House one flight computer board, two cases per aircraft and ten a year. The board is 124 x 80 x 1.6 mm, with four fixing holes at 116 x 72. Six cables of 4.5 mm leave along each long side, 17 mm apart, with their centres 3.4 mm above the board's top face. They come with plugs already fitted, so they cannot be threaded through holes.

A flat lid closes the top over a foam gasket 3 mm thick, which should be squeezed to 2. Separate foam seals line the cable exits inside.

The case stands on a soft pad on the cabin floor, in a space 180 mm wide and 220 mm long. It sees vibration, damp air and a cabin that heats up in the sun. The cabin is open, so rain falls on the case too.

Ten a year do not pay for a mould, so the case is printed, in ASA for the heat. It measures 156 x 114 mm, with 2.5 mm walls and a 3 mm floor.

The cables drop into twelve slots, 7 mm wide and open at the top. The plugs never have to pass a hole, and the case prints on its floor without supports.

The walls end at 38 mm, but four corner posts rise to 40. The lid seats hard on the posts, so the 3 mm gasket is always squeezed to 2, however tight the screws are. Four bosses hold the board 6 mm above the floor. Posts and bosses have 2.3 mm pilot holes for 2.9 mm tapping screws. Those in the bosses run through the floor, and the pad underneath covers them.

Rain falls on the case, so the gasket needs a level seat all round. The posts have 13 mm shoulders that end at 38 mm, level with the walls, and squeeze it round the lid screws too. At 37 mm they would only touch it.

The twelve slots leave 7 mm gaps in the wall under the gasket, which would let rain in. Once the cables are laid, each slot is therefore filled round and over its cable with neutral-cure silicone, flush with the top of the wall. The foam seal inside backs it, and it gives off no acid that would attack the board. It cures for a day before the lid goes on, so that the gasket does not stick to it. To change a cable, the silicone in its slot is cut out and replaced.

CAD program (build123d, mm):

```python
"""Avionics case. The cables are laid into its slots from above. The lid seats on the four posts and squeezes its gasket on the walls and on the posts' shoulders."""

from build123d import *

GASKET_GAP = 2
AVIONICS = (156, 114, 40)
FLIGHT_HOLES = (116, 72)
SOCKET_PITCH = 17
SOCKET_ROWS = {-1: ("Front trunk", "Console", "Rear trunk", "Contactor", "Converter", "Insulation"), 1: ("Other lane", "GNSS", "Data link", "Light", "Display", "Backup")}
SOCKETS = {name: ((k - 2.5) * SOCKET_PITCH, edge) for edge, row in SOCKET_ROWS.items() for k, name in enumerate(row)}
CORNERS = [(1, -1), (-1, -1), (1, 1), (-1, 1)]


def grid_of(width, length):
    return [(sx * width / 2, sy * length / 2) for sx, sy in CORNERS]


def outline(corners):
    """A face from its corners, each (x, y) or (x, y, radius)."""
    with BuildSketch() as sketch:
        with BuildLine():
            Polyline([c[:2] for c in corners], close=True)
        make_face()
        for c in corners:
            if len(c) > 2 and c[2]:
                fillet(sketch.vertices().sort_by_distance((*c[:2], 0))[0], c[2])
    return sketch.face()


def pad(face, start, end, plane=Plane.XY, mode=Mode.ADD):
    """Extrudes a face between two heights over a plane."""
    extrude(plane.offset(start) * face, end - start, dir=plane.z_dir, mode=mode)


def rods(spots, diameter, start, end, plane=Plane.XY, mode=Mode.ADD):
    add([Solid.make_cylinder(diameter / 2, end - start, Plane(plane.from_local_coords((*spot, start)), plane.x_dir, plane.z_dir)) for spot in spots], mode=mode)


def holes(spots, diameter, start, end, plane=Plane.XY):
    rods(spots, diameter, start, end, plane, Mode.SUBTRACT)


def rectangle(width, length, radius=0, centre=(0, 0)):
    return outline([(centre[0] + sx * width / 2, centre[1] + sy * length / 2, radius) for sx, sy in ((-1, -1), (1, -1), (1, 1), (-1, 1))])


AVIONICS_POSTS, FLIGHT_BOSSES = grid_of(AVIONICS[0] - 16, AVIONICS[1] - 16), grid_of(*FLIGHT_HOLES)
BOARD_Z, PORT_Z, CASE_WALL = 9, 14, 2.5
PORTS_X = [x for x, edge in SOCKETS.values() if edge > 0]

width, length, height = AVIONICS
with BuildPart() as part:
    pad(rectangle(width, length, 6), 0, height - GASKET_GAP)
    pad(rectangle(width - 2 * CASE_WALL, length - 2 * CASE_WALL, 6), 3, height, mode=Mode.SUBTRACT)
    rods(AVIONICS_POSTS, 13, 3, height - GASKET_GAP)  # shoulders, level with the walls
    rods(AVIONICS_POSTS, 8, 3, height)
    rods(FLIGHT_BOSSES, 8, 3, BOARD_Z)
    holes(AVIONICS_POSTS, 2.3, height - 10, height)
    holes(FLIGHT_BOSSES, 2.3, 0, BOARD_Z)
    for x in PORTS_X:  # silicone fills the slots once the cables are laid
        pad(rectangle(7, height, 3, (x, PORT_Z - 3.5 + height / 2)), -length, length, Plane.XZ, Mode.SUBTRACT)

result = part.part
```
